- Two of these turn in opposite directions at equal speed, up to 2000 rpm, and move air through a blower. The pair must displace at least 6.75 litres a turn, in more than four pulses.
- Chamber: two 198 mm bores on axes 135 apart, 240 long.
- The shaft is located at one end. Heat lengthens shaft and rotor by up to 0.28 toward the other.
- Heat and load close the gap at the bore by up to 0.15, and between the rotors by up to 0.22. Nothing may touch.
- Timing gears allow 0.1 of play at the 67.5 pitch radius.
- Shaft seat: 45.06 diameter, plain. It ends at a collar, 52 diameter and 6 long, with a 1 mm fillet, which must not stand out of the rotor's end.
- Loads: 98 kPa across the rotor, up to 100 N·m.
- 800 a year.

Three lobes give the pair six pulses a turn, and 7.3 litres at this length. They are straight, so they make no end thrust.

Ductile iron is cast upright in sand with cores. A 40 mm hollow in each lobe avoids a thick lump of iron and leaves about 14 mm of wall at the tip. The bore is finished first, and profile and ends are cut from it, because the gaps depend on that axis. Then the rotor is balanced.

The tip radius is 98.8 mm, for 0.2 cold and 0.05 hot. The lobes clear each other by 0.3: heat and load take 0.22, and the gears' play 0.05 either way. A length of 239.4 leaves 0.6 in the chamber, most of it for the end that grows.

The 45 mm bore shrinks onto the seat with 0.06 interference. A recess, 55 wide and 6 deep, takes the collar flush, and a 1.5 mm chamfer clears its fillet.

The part in FreeCAD (millimetres):

```python
"""Rotor."""

from math import cos, degrees, pi, sin

import FreeCAD as App
import Part
from FreeCAD import Vector

CENTRES = 135  # shaft spacing
BORE_D = 198
LOBES, LOBE_HOLLOW_D = 3, 40
TIP_GAP, LOBE_GAP, GEAR_END_GAP, DRIVE_END_GAP = 0.2, 0.3, 0.15, 0.45  # cold; the warm rotor grows toward the drive end, where the recess is
CASING_L = 240
ROTOR_BORE = 45
COLLAR_L = 6
RECESS_D = 55
ROTOR_CHAMFER = 1.5
FACE_X = CASING_L / 2
ROTOR_FROM, ROTOR_TO = -FACE_X + GEAR_END_GAP, FACE_X - DRIVE_END_GAP
ROTOR_L = ROTOR_TO - ROTOR_FROM
PITCH_R, QUARTER = CENTRES / 2, pi / LOBES / 2
TIP_R = BORE_D / 2 - TIP_GAP + LOBE_GAP / 2  # before half the lobe gap comes off all round
LOBE_AT = (TIP_R**2 - PITCH_R**2) / (2 * (TIP_R - PITCH_R * cos(QUARTER)))
LOBE_R = TIP_R - LOBE_AT
ROOT_TURNS = [QUARTER * (k / 60 + 0.8 * (k / 12) ** 3) for k in range(-12, 13)]


def polar(radius, turn):
    return Vector(radius * cos(turn), radius * sin(turn), 0)


def spin(turn):
    return App.Rotation(Vector(0, 0, 1), degrees(turn))


def root_point(turn):
    """Where the other rotor's lobe sweeps past this one, turn radians from the middle of the root."""
    centre = polar(CENTRES, turn) - polar(LOBE_AT, 2 * turn)
    way = polar(PITCH_R, turn) - centre
    return spin(2 * QUARTER).multVec(centre + way * ((LOBE_R + LOBE_GAP / 2) / way.Length))


def rotor_section():
    root = [root_point(turn) for turn in ROOT_TURNS]
    arc = [Vector(root[0].x, -root[0].y, 0), Vector(BORE_D / 2 - TIP_GAP, 0, 0), root[0]]
    edges = []
    for k in range(LOBES):
        turned = spin(4 * QUARTER * k)
        edges.append(Part.Arc(*[turned.multVec(p) for p in arc]).toShape())
        curve = Part.BSplineCurve()
        curve.interpolate([turned.multVec(p) for p in root])
        edges.append(curve.toShape())
    return Part.Face(Part.Wire(edges))


rotor = rotor_section().extrude(Vector(0, 0, ROTOR_L))
rotor = rotor.cut(Part.makeCylinder(ROTOR_BORE / 2, ROTOR_L))
for k in range(LOBES):
    rotor = rotor.cut(Part.makeCylinder(LOBE_HOLLOW_D / 2, ROTOR_L, polar(LOBE_AT, 4 * QUARTER * k)))
rotor = rotor.cut(Part.makeCylinder(RECESS_D / 2, COLLAR_L, Vector(0, 0, ROTOR_L - COLLAR_L)))
rotor = rotor.cut(
    Part.makeCone(
        ROTOR_BORE / 2,
        ROTOR_BORE / 2 + ROTOR_CHAMFER,
        ROTOR_CHAMFER,
        Vector(0, 0, ROTOR_L - COLLAR_L - ROTOR_CHAMFER),
    )
)

result = rotor
Part.show(result)
```
